We need the floor of a four-bay module cage for an indoor switch. Datum, in mm: x 0 front edge, y 0 middle, z 0 circuit board (edge at x 7.5).

- Bays at y ±7.125, ±21.375; floor's top z 0.5. A triangular post under each module, 2.65 wide in front, 2.6 long, 0.65 high, has its front face at x 2.325. Lock it against 90 N forward; the module frees it by pressing the lock down.
- Housing sides: outer faces y ±28.625; catches 2 wide, 0.35 proud, upper ends z 7.5, at x 8/17/27 (+y), 8/22/32 (−y).
- Feet, 1.8 × 0.25: x 12.025/22.025/32.025 on y 28.5, 0, ±14.25; x 17.025/27.025 on y −28.5.
- Partition tabs, 2.5 wide: x 8/17/27.
- Connectors start at x 38.4; shut the space before them.
- Contact strips cover the front edge 3.85 either side of y 0, ±14.25, and 1.15 of ±26.5.

Quantity: 100,000 a year.

The lock decides the material. A tongue cut from the floor must drop about 0.75 to let the post pass, and with 7.9 mm from root to hole that costs 3 × 110,000 × 0.25 × 0.75 / (2 × 7.9²), about 500 MPa. Spring-temper phosphor bronze, 0.25 thick, yields at 650. It is stamped in a progressive die with inside bend radii of 0.5.

Each tongue is 5.1 wide, which fits between the contact strips, and ends in a lip bent down at 30 degrees for the post to ride on. The triangular hole leaves 0.25 before the post's face. Beside it 2.0 mm of strip remains, so 90 N gives 180 MPa.

The slots for the feet touch them at the rear and have 0.1 of play in front, so the pull goes into the feet and not into the ears. Six ears, 4 wide, stand outside the housing and snap over its catches. The floor ends at x 34, where a 20-degree apron in each bay runs down to the board.

CAD program (CadQuery, mm):

```python
"""Floor."""

from math import cos, radians, sin, tan
import cadquery as cq

PORTS, PITCH = 4, 14.25
T, R = 0.25, 0.25  # sheet, inside bend radius
BAY_L = 49.0
FLOOR_Z = 0.5  # top of the floor
SIDE_Y = PORTS * PITCH / 2  # middle of a side wall
REAR_X = BAY_L + T / 2  # middle of the rear wall
PORT_YS = [(i - (PORTS - 1) / 2) * PITCH for i in range(PORTS)]
DIVIDER_YS = [y + PITCH / 2 for y in PORT_YS[:-1]]
PLAY = 0.05  # a side, round tabs
PIN_PITCH = 10
PIN_XS = {s: [REAR_X - first + PIN_PITCH * i for i in range(4)] for s, first in ((1, 37.1), (-1, 32.1))}  # by side; the dividers as +y
STANDOFF_W = 1.8
FOIL = 0.05
MOUTH_X = -T / 2 - FOIL  # front of the hems, where a module's shoulder stops
ROOF_Y = SIDE_Y - T / 2 - R
RELIEF = 0.25  # beside bends
LANCE_W = 2
LANCE_L = 2
SIDE_LANCE_Z = 5.5
FLOOR_R = 2 * T  # inside bend radius
EAR_W, EAR_TOP = 4, 8.5
EAR_XS = {s: [8, *[x + PIN_PITCH / 2 for x in xs[:2]]] for s, xs in PIN_XS.items()}
FLOOR_L = EAR_XS[-1][-1] + EAR_W / 2  # open behind this for the host's connectors (SFF-8083)
KEY_XS = {s: [x - PLAY for x in xs if x < FLOOR_L] for s, xs in PIN_XS.items()}  # slots whose rear ends take the latches' pull to the standoffs
CATCH_W, CATCH_L = LANCE_W + 0.4, LANCE_L + 0.2  # windows for the lances
EAR_CATCH_Z = SIDE_LANCE_Z + LANCE_L + PLAY - CATCH_L / 2
APRON_X, APRON_W, APRON_ANGLE = FLOOR_L + 0.2, 13.4, 20  # turned down onto the board, to shut the connector's chamber
LATCH_W, LATCH_ROOT, LATCH_SLIT = 5.1, 10, 0.4
LATCH_KNEE, LATCH_RISE = LATCH_ROOT - 1, 1.2  # from here the tongue rises so many degrees into the bay, and follows the module's underside
LATCH_LIP_X, LATCH_LIP_L, LATCH_LIP_ANGLE = 0.9, 1.1, 30
POST_FACE, POST_PLAY = 2.5, 0.25  # the module's post of 2.65 x 2.6 x 0.65 begins this far behind its shoulder (SFF-8432)
POST_X, POST_L, POST_W, POST_R = MOUTH_X + POST_FACE - POST_PLAY, 4.0, 3.5, 0.35  # the hole for it
TAB_W = 2.5
FLOOR_TAB_XS = EAR_XS[1]
SLOT_W, SLOT_EXTRA = T + 2 * PLAY, 0.4
FLOOR_MID = FLOOR_Z - T / 2
EAR_LINES = {s: [(s * ROOF_Y - s, FLOOR_MID), (s * (SIDE_Y + T), FLOOR_MID), (s * (SIDE_Y + T), EAR_TOP)] for s in (-1, 1)}
APRON_Z = T / 2 * cos(radians(APRON_ANGLE))
APRON_LINE = [(FLOOR_L - 1, FLOOR_MID), (APRON_X, FLOOR_MID), (APRON_X + (FLOOR_MID - APRON_Z) / tan(radians(APRON_ANGLE)), APRON_Z)]
LATCH_LIP_Z = FLOOR_MID + (LATCH_KNEE - LATCH_LIP_X) * tan(radians(LATCH_RISE))
LATCH_LINE = [(LATCH_LIP_X - LATCH_LIP_L * cos(radians(LATCH_LIP_ANGLE)), LATCH_LIP_Z - LATCH_LIP_L * sin(radians(LATCH_LIP_ANGLE))),
              (LATCH_LIP_X, LATCH_LIP_Z), (LATCH_KNEE, FLOOR_MID), (LATCH_ROOT, FLOOR_MID)]


def bent(workplane, points, r=R, t=T):
    """Section of bent sheet about its middle line."""
    points = [cq.Vector(*p) for p in points]
    dirs = [(b - a).normalized() for a, b in zip(points, points[1:])]
    normals = [cq.Vector(-d.y, d.x) for d in dirs]
    sides = []
    for h in (t / 2, -t / 2):
        side = [points[0] + normals[0] * h]
        for i, corner in enumerate(points[1:-1]):
            d0, d1 = dirs[i], dirs[i + 1]
            turn = 1 if d0.cross(d1).z > 0 else -1
            inward = (d1 - d0).normalized()
            center = corner + inward * ((r + t / 2) / cos(d0.getAngle(d1) / 2))
            radius = r + t / 2 - turn * h
            side += [center - normals[i] * (turn * radius), center - inward * radius, center - normals[i + 1] * (turn * radius)]
        side.append(points[-1] + normals[-1] * h)
        sides.append([(p.x, p.y) for p in side])

    # out along one side of the sheet, back along the other
    there, back = sides[0], sides[1][::-1]
    section = workplane.moveTo(*there[0])
    for side in (there, back):
        if side is back:
            section = section.lineTo(*side[0])
        for i in range(1, len(side) - 1, 3):
            section = section.lineTo(*side[i]).threePointArc(side[i + 1], side[i + 2])
        section = section.lineTo(*side[-1])
    return section.close()


floor = (
    cq.Workplane("XY", origin=(0, 0, FLOOR_Z - T))
    .box(FLOOR_L, 2 * SIDE_Y + T, T, centered=(False, True, False))
    .pushPoints([(x, s * SIDE_Y) for s in (-1, 1) for x in EAR_XS[s]])
    .rect(EAR_W + 2 * LATCH_SLIT, T + 2 * (FLOOR_R + RELIEF))
    .cutBlind(T)
    .pushPoints([(x, s * SIDE_Y) for s in (-1, 1) for x in KEY_XS[s]])
    .rect(STANDOFF_W + 2 * PLAY, SLOT_W)
    .cutBlind(T)
)

# ears that snap on the shell
for s in (-1, 1):
    for x in EAR_XS[s]:
        ear = bent(cq.Workplane("YZ", origin=(x, 0, 0)), EAR_LINES[s], FLOOR_R).extrude(EAR_W / 2, both=True)
        catch = cq.Workplane().box(CATCH_W, 2 * T, CATCH_L).translate((x, s * (SIDE_Y + T), EAR_CATCH_Z))
        floor = floor.union(ear.cut(catch))

# slots for the dividers, openings for the latches
floor = (
    floor.cut(
        cq.Workplane()
        .pushPoints([(x, y) for x in KEY_XS[1] for y in DIVIDER_YS])
        .rect(STANDOFF_W + 2 * PLAY, SLOT_W)
        .extrude(FLOOR_Z)
    )
    .cut(
        cq.Workplane()
        .pushPoints([(x, y) for x in FLOOR_TAB_XS for y in DIVIDER_YS])
        .slot2D(TAB_W + SLOT_EXTRA, SLOT_W)
        .extrude(FLOOR_Z)
    )
    .cut(
        cq.Workplane()
        .pushPoints([(0, y) for y in PORT_YS])
        .rect(2 * LATCH_ROOT, LATCH_W + LATCH_SLIT)
        .extrude(FLOOR_Z)
    )
    .cut(
        cq.Workplane()
        .pushPoints([(0, y + s * (LATCH_W + LATCH_SLIT) / 2) for y in PORT_YS for s in (-1, 1)])
        .slot2D(2 * LATCH_ROOT + LATCH_SLIT, LATCH_SLIT)
        .extrude(FLOOR_Z)
    )
)

# aprons and latch tongues
for line, width in ((APRON_LINE, APRON_W), (LATCH_LINE, LATCH_W)):
    for y in PORT_YS:
        floor = floor.union(bent(cq.Workplane("XZ", origin=(0, y, 0)), line, FLOOR_R).extrude(width / 2, both=True))

hole = (
    cq.Workplane()
    .polyline([(0, POST_W / 2), (0, -POST_W / 2), (POST_L, 0)])
    .close()
    .extrude(LATCH_LIP_Z + T)
    .edges("|Z")
    .fillet(POST_R)
)
for y in PORT_YS:
    floor = floor.cut(hole.translate((POST_X, y, 0)))

result = floor
```
